Design the guide for the moving copper stem of a vacuum interrupter, 4,500 a year, which also keeps the thin bellows behind it from being twisted when a pull rod is tightened on the stem with 35 N·m. It sits in the 30 mm hole of the chamber's end cap, 1 mm thick and flat outside; the stem is a hexagon, 22 mm across flats, from 31 mm outside the cap's outer face to 17 mm inside it when the contacts are open, and slides 9 mm inward at each of 10,000 closings. Inside the cap the bellows leave a bore of 32 mm; outside there is a pocket 56 mm wide at the cap, free for 22 mm. Stem and cap are both live, but none of the stem's current, 630 A, may stray through the guide into cap and bellows, and no one can grease it later.

A metal guide would let current stray through a loose, sliding contact into the cap. I use glass-filled polyamide, which insulates, slides dry on copper and is stiff enough for the torque. At 4,500 a year a mould pays, and it forms the hexagon without any cutting.

The hexagon measures 22.1 mm across flats at its inner end, 0.1 mm more than the stem, and widens to about 22.4 mm at the flange as draft. It guides over 17 mm: a 14 mm neck inside the cap and a 3 mm flange outside. The neck tapers from 29.9 to 29.5 mm, and leaves 2 mm of wall at the hexagon's corners.

The round hole can't hold the torque, so the flange is 48 mm wide and glued to the cap. Its flat ring of 797 mm² works at a mean radius of 21 mm: 35,000 / (797 × 21) = 2.1 MPa of shear. A groove 0.8 mm deep at the neck's root keeps the fillet off the edge of the hole, so that the flange lies flat.

The model, in FreeCAD:

```python
"""Guide bush."""

import math
import FreeCAD as App
import Part
from FreeCAD import Vector

END_CAP_HOLE = 30
GUIDE_BUSH_L = 14
GUIDE_BUSH_FLANGE = 3
STEM_HEX = 22


def half_section(points):
    """The (radius, z) profile of a round piece."""
    corners = [Vector(r, 0, z) for r, z in points]
    return Part.Face(Part.makePolygon(corners + corners[:1]))


def hexagon(flat, z):
    """A hexagonal wire at height z, flat being the distance from its centre to a side."""
    radius = flat / math.cos(math.radians(30))
    corners = [Vector(radius * math.cos(math.radians(60 * i)), radius * math.sin(math.radians(60 * i)), z) for i in range(6)]
    return Part.makePolygon(corners + corners[:1])


def make_guide_bush():
    neck = END_CAP_HOLE / 2 - 0.05
    relief = [(neck + 3, 0), (neck + 2, -0.8), (neck, -0.8)]
    profile = half_section([(0, -GUIDE_BUSH_FLANGE), (24, -GUIDE_BUSH_FLANGE), (24, 0), *relief, (END_CAP_HOLE / 2 - 0.25, GUIDE_BUSH_L), (0, GUIDE_BUSH_L)])
    bush = profile.revolve(Vector(0, 0, 0), Vector(0, 0, 1), 360)

    # the fillet lies under the seat
    relief_edges = [e for e in bush.Edges if isinstance(e.Curve, Part.Circle) and abs(e.CenterOfMass.z + 0.8) < 1e-4]
    bush = bush.makeFillet(0.7, relief_edges)

    flat = STEM_HEX / 2 + 0.05
    widening = (GUIDE_BUSH_L + GUIDE_BUSH_FLANGE) * math.tan(math.radians(0.55))
    stem_hole = Part.makeLoft([hexagon(flat, GUIDE_BUSH_L), hexagon(flat + widening, -GUIDE_BUSH_FLANGE)], True, True)
    return bush.cut(stem_hole)


result = make_guide_bush()
Part.show(result)
```
